Design the cross rail of a swinging guard frame that fences off the rear of a metal shear. The operator raises and lowers the frame by hand.

- Each rail joins an outer upright to the middle upright. The uprights are steel, 22.2 mm square, with their centres 1,379 mm apart.
- The rail must lie flush with both faces of the uprights.
- Two rails in line span the whole frame. A hand may pull with 200 N at the middle upright, square to the frame; assume that one row takes it all and that its outer ends are free to turn.
- Each rail may weigh 1.5 kg at most, as the guard is lifted often.
- It is used indoors, among metal dust.
- A year's output takes 1,800 rails.

Flush faces call for a 22.2 mm square section, and the weight limit rules out solid bar, which would weigh over 5 kg. A tube with a 1.5 mm wall weighs 1.3 kg.

The worst bending is at the middle upright: 200 N x 2,758 mm / 4 = 138 N m. The tube's section modulus is about 765 mm³, so the stress is 180 MPa. S355 leaves a factor of nearly two; S235 would leave 1.3.

The rail is sawn square to 1,356.8 mm, the distance between the uprights' faces, and welded at both ends. That would seal the tube, so a 3 mm hole at mid-length vents it during welding. The hole is in a side wall, on the neutral axis for the pull, where it costs no strength.

The part in FreeCAD (millimetres):

```python
"""Guard rail."""

import FreeCAD as App
import Part
from FreeCAD import Vector

GUARD_X = 1379
TUBE = 22.225
TUBE_WALL = 1.5
BACK = Vector(0, 1, 0)


def rounded_bar(w, h, radius, length):
    """A bar along x, centred on the origin, with its long edges rounded."""
    bar = Part.makeBox(length, w, h, Vector(-length / 2, -w / 2, -h / 2))
    long_edges = [e for e in bar.Edges if e.BoundBox.XLength > length / 2]
    return bar.makeFillet(radius, long_edges)


def box_tube(w, h, wall, length):
    outside = rounded_bar(w, h, 1.5 * wall, length)
    inside = rounded_bar(w - 2 * wall, h - 2 * wall, wall / 2, length)
    return outside.cut(inside)


tube = box_tube(TUBE, TUBE, TUBE_WALL, GUARD_X - TUBE)
vent = Part.makeCylinder(3 / 2, TUBE, Vector(0, 0, 0), BACK)

result = tube.cut(vent)
Part.show(result)
```
